- Ties a toothed belt to a sliding stage. Each instrument has two belt axes with one clamp each, so 800 a year.
- Belt: endless GT2, 2 mm pitch, 6 mm wide, 0.63 mm thick without its teeth. It runs on edge, from 4 to 10 mm below the stage's flat underside.
- Stage: two M3 clearance holes 12 mm apart, on a line 4 mm from the belt's pitch line, on the toothed side. The screws come from above and reach at least 5 mm below the underside.
- Pull: 0.14 N m of motor torque on a 6.4 mm pulley radius gives 22 N, either way.
- Room: a fixed plate lies 13 mm below the underside. The teeth of the returning belt are 11.7 mm from the pitch line. At the end of the stroke a pulley flange comes within 12 mm of the clamp's middle. On the same axis the stage's ball carriage ends 11.3 mm from the clamp's middle, on the side away from that pulley, and reaches to 3.6 mm from the pitch line on the belt's smooth side.
- The belt must not creep, as the stage's position is counted from motor steps.

An endless belt has no ends to thread through, so the clamp must take it from the side. A slit 0.7 mm wide, open at the top, lets the belt be pushed in on edge. Once the block is screwed up, the stage closes the slit and the belt can't climb out.

Friction alone could creep, so the teeth do the holding. Ten 1.2 mm holes at 2 mm pitch, drilled along one side of the slit, form pockets for ten teeth. Each carries 22 / 10 = 2.2 N.

The slit is 10.2 mm deep, just past the belt's lower edge. With a 1.8 mm floor the block is 12 mm high, 1 mm clear of the plate below. Its 20 mm length holds the ten teeth and stays 2 mm from the pulley flange and 1.3 mm from the carriage.

The two M3 threads run right through, so screws of different reach will fit. The block is milled and drilled from 6061 aluminium, and a slitting saw then cuts through the row of holes.

The part in OpenSCAD (millimetres):

```openscad
// Belt clamp. It is pushed on the belt at the bench, ten teeth in the row of holes; the stage then shuts the slit.

$fn = 96;
eps = 0.01;

CLAMP_L = 20;
CLAMP_H = 12;
CLAMP_SLIT = [-0.42, 0.28];
SLIT_DEPTH = 10.2;
TOOTH_D = 1.2;

// A box between two limits on each axis.
module block(x, y, z) {
    translate([x[0], y[0], z[0]])
        cube([x[1] - x[0], y[1] - y[0], z[1] - z[0]]);
}

// Holes that run down from the top face at each place.
module bore(d, depth, places) {
    for (p = places)
        translate([p[0], p[1], -depth])
            cylinder(d = d, h = depth + eps);
}

CLAMP_HOLES = [[-6, 4], [6, 4]];

module clamp() {
    difference() {
        block([-CLAMP_L / 2, CLAMP_L / 2], [-4, 8], [-CLAMP_H, 0]);
        block([-CLAMP_L, CLAMP_L], CLAMP_SLIT, [-SLIT_DEPTH, eps]);
        bore(TOOTH_D, SLIT_DEPTH, [for (x = [-9 : 2 : 9]) [x, 0.45]]);
        bore(3, CLAMP_H + eps, CLAMP_HOLES);
    }
}

clamp();
```
